In a printer's filament feeder, this lever presses a roller against the filament, which a driven wheel pushes down. Origin: the lever's pivot, a fixed 3 mm pin. x runs toward the wheel, z up.

- Wheel: 10 mm across, centred at (20.75, 6.5). Filament: 1.75 mm.
- Roller: a 624 bearing (4 x 13 x 5) on a 4 x 10 mm pin. With no filament, 0.9 mm must remain between roller and wheel.
- A 6 mm spring around a fixed M3 screw pushes toward the wheel at z = 19.5, from x = 0: 8 N at rest, 16 N with filament.
- The housing gives a slot 10.5 mm wide, a wall at x = 6 above z = 13.5, and a floor at z = -3.9. Use these to limit the swing to 10 degrees.
- Screw heads pass overhead at z = 28.5.
- The operator opens it with a thumb.
- 50 a year.

The spring acts 19.5 mm above the pivot and the roller 6.5 mm, so the lever triples the force: 16 N becomes 48 N on the filament. Bending beside the roller is 16 x 13 = 208 N mm, under 5 MPa, which PA12 takes easily. Powder printing makes the pockets without tooling; only the pivot is reamed afterwards, to 3.05 mm.

The lever is 10 mm wide. The roller runs in a 5.8 mm slot at (8.35, 6.5), which leaves the 0.9 mm gap. Small bosses touch only its inner ring, so the outer ring turns freely.

The arm's front face meets the wall at x = 6 at rest. A heel below the pivot lands on the floor after 10 degrees. An upright slot, 3.8 mm wide, lets the arm swing round the spring's screw.

The thumb tab reaches 18 mm back over the spring at z = 27.5, stiffened by two 1.2 mm cheeks with the spring between them. About 20 N at its tip opens the lever.

The model, in CadQuery:

```python
"""Feeder lever. The origin is its pivot."""

import cadquery as cq

BOTH = (-1, 1)
PRINT_PLAY = 0.3
RUN = 0.05
FEEDER_STEP = (-7, 75)
PIVOT_AT = (-15, 47.5)
ROLLER_AT = (-6.65, 54)
LEVER_W = 10
LEVER_ARM = (-15, -9)
LEVER_HEEL = (-4.5, -3.15)
TENSION_Z = 67
LEVER_TAB, LEVER_TAB_T, LEVER_CHEEK = 18, 2.5, 1.2  # the thumb tab reaches out over the spring, between two cheeks


def pin(point, d, length):
    """A round bar along y, centred on the point (x, z) and on the lever's middle."""
    return cq.Workplane("XZ").center(*point).circle(d / 2).extrude(length / 2, both=True)


roller = (ROLLER_AT[0] - PIVOT_AT[0], ROLLER_AT[1] - PIVOT_AT[1])
back, front, top = LEVER_ARM[0] - PIVOT_AT[0], LEVER_ARM[1] - PIVOT_AT[0], FEEDER_STEP[1] - PIVOT_AT[1]

lever = (
    cq.Workplane("XZ")
    .polyline([
        LEVER_HEEL, (2.5, LEVER_HEEL[1]), (3.6, 0), (roller[0] + 2.5, roller[1] - 3), (roller[0] + 2.5, roller[1] + 3),
        (front, roller[1] + 6), (front, top - 3), (back + 2, top), (back - LEVER_TAB, top),
        (back - LEVER_TAB, top - LEVER_TAB_T), (back, top - 10), (back, 16), (-3, 12), (LEVER_HEEL[0], 0),
    ])  # heel, roller's cheek, arm and thumb tab
    .close()
    .extrude(LEVER_W / 2, both=True)
    .union(pin(roller, 8, LEVER_W))
    .cut(pin((0, 0), 3 + RUN, LEVER_W))  # reamed
)

# room for the spring
lever = lever.cut(
    cq.Workplane("XY", origin=(back - LEVER_TAB, 0, 16))
    .box(LEVER_TAB, LEVER_W - 2 * LEVER_CHEEK, top - LEVER_TAB_T - 16, centered=(False, True, False))
)

lever = lever.cut(pin(roller, 13.8, 5.8))
for s in BOTH:  # bosses that bear on the roller's inner ring
    lever = lever.union(
        cq.Workplane("XZ", origin=(0, s * 2.55, 0)).center(*roller).circle(6.4 / 2).extrude(-s)
    )
lever = lever.cut(pin(roller, 4 + PRINT_PLAY, LEVER_W))  # the pin is tight in the roller's inner ring, which the bosses keep in place

# swings round the spring's screw
lever = lever.cut(
    cq.Workplane("YZ", origin=(back, 0, 0))
    .center(0, TENSION_Z - PIVOT_AT[1] - 0.2)
    .slot2D(1.4 + 3.8, 3.8, 90)
    .extrude(front - back)
)

result = lever
```
